This deck ties an underwater vehicle's side plates together and carries what hangs below its float. Datum: centre of the deck; x across, y aft, mm.

- Side plates: inner faces x = ±245; mortises 6.5 deep at y = ±105 and ±290, each with an M6 screw.
- Metal plate beneath, clamped by posts: M12 at (0, 0), M8 at (±150, ±160). Lift 1,060 N at the centre.
- Upright thrusters, 108 across, at (±183, 0).
- Camera head, 150 wide, swings back to y = -94.
- Tilt drive, M5: (100 and 132, -268.5 and -217.5); its pivot: (-92, -259 and -227).
- Stern thrusters, M6: (±193, 211), (±213, 231).
- Tether block, M6: (±45, 300.5), 1,060 N aft.
- Cable comb, M5: (±28, 248).
- Compass, foot 56 × 28, rises from below at (0, 200).
- Instrument, M4 on a 48 circle, with its lead: (0, 293).
- Lamp brackets on the front edge, M6: x = ±144, ±220.
- The float lies flat on top; its stern well, 68 across and open above, leaves room for the instrument at (0, 293).
- Sea water; 50 a year.

Many things bolt to one flat piece that lives in sea water, so I rout it from 15 mm polyethylene. It does not corrode and weighs almost nothing in water.

Tenons 36 long and 6 proud carry the side plates in shear. Threads in polyethylene would strip, so screws in the edges pull on barrel nuts in blind holes 13.5 deep; the floor sets each nut at the screw's height. The edge holes are drilled in a jig.

The plastic would also creep under the lifting load. The post holes are therefore 14.2 and 20.2 wide, to take metal sleeves that let nut and post clamp metal to metal.

Under the float, every screw head and wide washer sinks into a counterbore, 4.2 deep for M5 and 5.2 for M6, because the float lies flat there. A bow notch 160 wide passes the head, scallops of 58 radius clear the ducts, and a 200 × 120 window lets the compass through. Two smaller windows lie near the bow.

CAD program (FreeCAD, mm):

```python
"""Upper deck."""

import math
import FreeCAD as App
import Part
from FreeCAD import Vector

SIDES = (1, -1)  # port, starboard
CLEAR = {2: 2.4, 3: 3.4, 4: 4.5, 5: 5.5, 6: 6.6, 8: 9, 12: 13}  # ISO 273, medium; M12 is of the fine series
WIDE_WASHER = {5: (5.3, 15, 1.2), 6: (6.4, 18, 1.6), 8: (8.4, 24, 2), 12: (13, 37, 3)}  # ISO 7093, wherever a screw, nut or post bears on polyethylene
length = 700
width = 530
plate_t = 20
inner = width / 2 - plate_t
plate_seat = (19, 5.2)  # counterbore that sinks a frame screw and its washer
tenon_deep = 6
tenon_r = 5.5
barrel_d, barrel_len, barrel_in, frame_hole_deep = 10, 12, 16, 31
notch_half = 80
notch_y = -92
notch_r = 30
cheek_x, cheek_y = 124, -313
scallop_x = 183
scallop_r = 58
post_at = [(a * 150, b * 160) for b in SIDES for a in SIDES]
stern_well_y = 293
upper_t, upper_half_len = 15, 340
upper_screw_y, upper_tenon = (-290, -105, 105, 290), 36
upper_windows = [(0, 162, 200, 120), *[(a * 168, -248, 46, 84) for a in SIDES]]  # x, y, width, length
deck_window_r = 16
well_hole_d, well_pcd = 34, 48  # the floor of the stern well seats an accessory: a way for its lead, and four M4
post_m = 8
lift_m = 12
SPACER = {8: (8.4, 14), 12: (13, 20)}  # through the deck under each post, so that its nut clamps metal to metal
anchor_y = 313
anchor_t = 25
anchor_screw_x = 45
mount_z = -58
mount_screw_off = 14
vector_at, vector_angle = (162, 262), 45
comb_y = 248
comb_screw_x = 28
bracket_screw_x = (144, 220)
tilt_y = -243
gearbox_x = 86
gearbox_screw_at = [(x, y) for x in (14, 46) for y in (-25.5, 25.5)]
deck_seat = (16, 4.2)
pivot_x = 77
pivot_screw_at = [(15, b * 16) for b in SIDES]


def polar(r, angle, z=0):
    return Vector(r * math.cos(math.radians(angle)), r * math.sin(math.radians(angle)), z)


def drilled(places, d, depth):
    """Holes that start at the places, each a point and the way into the deck."""
    return [Part.makeCylinder(d / 2, depth, point, way) for point, way in places]


def on_top(points, z):
    return [(Vector(x, y, z), Vector(0, 0, -1)) for x, y in points]


def corners(shape, *points):
    """Upright edges that stand at the points."""
    return [e for e in shape.Edges if any(math.dist((e.CenterOfMass.x, e.CenterOfMass.y), p) < 1e-3 for p in points)]


def both_sides(points):
    """A closed outline from its half on the +x side."""
    return [*points, *[(-x, y) for x, y in reversed(points)]]


def prism(points, t):
    outline = [Vector(x, y, 0) for x, y in [*points, points[0]]]
    return Part.Face(Part.makePolygon(outline)).extrude(Vector(0, 0, t))


def notch(t):
    block = prism(both_sides([(notch_half, -length), (notch_half, notch_y)]), t)
    return block.makeFillet(notch_r, corners(block, *[(a * notch_half, notch_y) for a in SIDES]))


def cheeks(t):
    run, rise = cheek_x - notch_half, -length / 2 - cheek_y
    return prism(both_sides([(cheek_x + run, -length / 2 + rise), (notch_half - run / 2, cheek_y - rise / 2)]), t)


def scallop(a, t):
    start, end = Vector(a * scallop_x, scallop_r, 0), Vector(a * scallop_x, -scallop_r, 0)
    arc = Part.Arc(start, Vector(a * (scallop_x - scallop_r), 0, 0), end).toShape()
    sides = Part.makePolygon([end, Vector(a * width / 2, -scallop_r, 0), Vector(a * width / 2, scallop_r, 0), start])
    return Part.Face(Part.Wire([arc, *sides.Edges])).extrude(Vector(0, 0, t))


def with_tenons(deck, ys, long, t):
    tenons = [Part.makeBox(2 * tenon_deep, long, t, Vector(a * inner - tenon_deep, y - long / 2, 0)) for a in SIDES for y in ys]
    deck = deck.multiFuse(tenons).removeSplitter()
    return deck.makeFillet(tenon_r, corners(deck, *[(a * inner, y + b * long / 2) for a in SIDES for b in SIDES for y in ys]))


def deck_windows(windows, t):
    blocks = []
    for x, y, wide, long in windows:
        block = Part.makeBox(wide, long, t, Vector(x - wide / 2, y - long / 2, 0))
        blocks.append(block.makeFillet(deck_window_r, corners(block, *[(x + a * wide / 2, y + b * long / 2) for a in SIDES for b in SIDES])))
    return blocks


def edge_holes(ys, t):
    return [(Vector(a * (inner + tenon_deep), y, t / 2), Vector(-a, 0, 0)) for a in SIDES for y in ys]


def barrel_points(ys):
    return [(a * (inner - barrel_in), y) for a in SIDES for y in ys]


bracket_holes = [(Vector(a * x, -upper_half_len, upper_t / 2), Vector(0, 1, 0)) for a in SIDES for x in bracket_screw_x]
bracket_barrel_at = [(a * x, -upper_half_len + barrel_in + 5) for a in SIDES for x in bracket_screw_x]
deck_drive_at = [*[(gearbox_x + x, tilt_y + y) for x, y in gearbox_screw_at], *[(-pivot_x - x, tilt_y + y) for x, y in pivot_screw_at]]
well_screw_at = [(p.x, stern_well_y + p.y) for p in (polar(well_pcd / 2, a) for a in range(0, 360, 90))]
anchor_screw_at = [(a * anchor_screw_x, anchor_y - anchor_t / 2) for a in SIDES]
comb_screw_at = [(a * comb_screw_x, comb_y) for a in SIDES]
post_stations = [*[(at, post_m) for at in post_at], ((0, 0), lift_m)]


def barrel_holes(points, t):
    """Blind, so that a nut lies on the floor with its thread at the height of the screw."""
    return drilled(on_top(points, t), barrel_d + 0.2, (t + barrel_len) / 2)


def mount_screws(a):
    """Screws in the foot of the mount of a level stern thruster: a is its side."""
    way = polar(1, vector_angle)
    x = a * vector_at[0] - a * way.y * mount_z
    y = vector_at[1] + way.x * mount_z
    return [(x + c * mount_screw_off * way.x, y + a * c * mount_screw_off * way.y) for c in SIDES]


stern_mount_at = [at for a in SIDES for at in mount_screws(a)]

deck = Part.makeBox(2 * inner, 2 * upper_half_len, upper_t, Vector(-inner, -upper_half_len, 0))
deck = with_tenons(deck, upper_screw_y, upper_tenon, upper_t)
for opening in [notch(upper_t), cheeks(upper_t), *[scallop(a, upper_t) for a in SIDES], *deck_windows(upper_windows, upper_t)]:
    deck = deck.cut(opening)

holes = drilled(on_top([(0, stern_well_y)], upper_t), well_hole_d, upper_t)
holes += drilled(on_top(well_screw_at, upper_t), CLEAR[4], upper_t)
for at, m in post_stations:
    holes += drilled(on_top([at], upper_t), SPACER[m][1] + 0.2, upper_t)
    holes += drilled(on_top([at], upper_t), WIDE_WASHER[m][1] + 0.5, WIDE_WASHER[m][2])
holes += drilled(on_top(deck_drive_at + comb_screw_at, upper_t), CLEAR[5], upper_t)
holes += drilled(on_top(deck_drive_at + comb_screw_at, upper_t), *deck_seat)
holes += drilled(on_top(stern_mount_at + anchor_screw_at, upper_t), CLEAR[6], upper_t)
holes += drilled(on_top(stern_mount_at + anchor_screw_at, upper_t), *plate_seat)
holes += barrel_holes(barrel_points(upper_screw_y) + bracket_barrel_at, upper_t)
holes += drilled(edge_holes(upper_screw_y, upper_t) + bracket_holes, CLEAR[6], frame_hole_deep)
for hole in holes:
    deck = deck.cut(hole)

result = deck.removeSplitter()
Part.show(result)
```
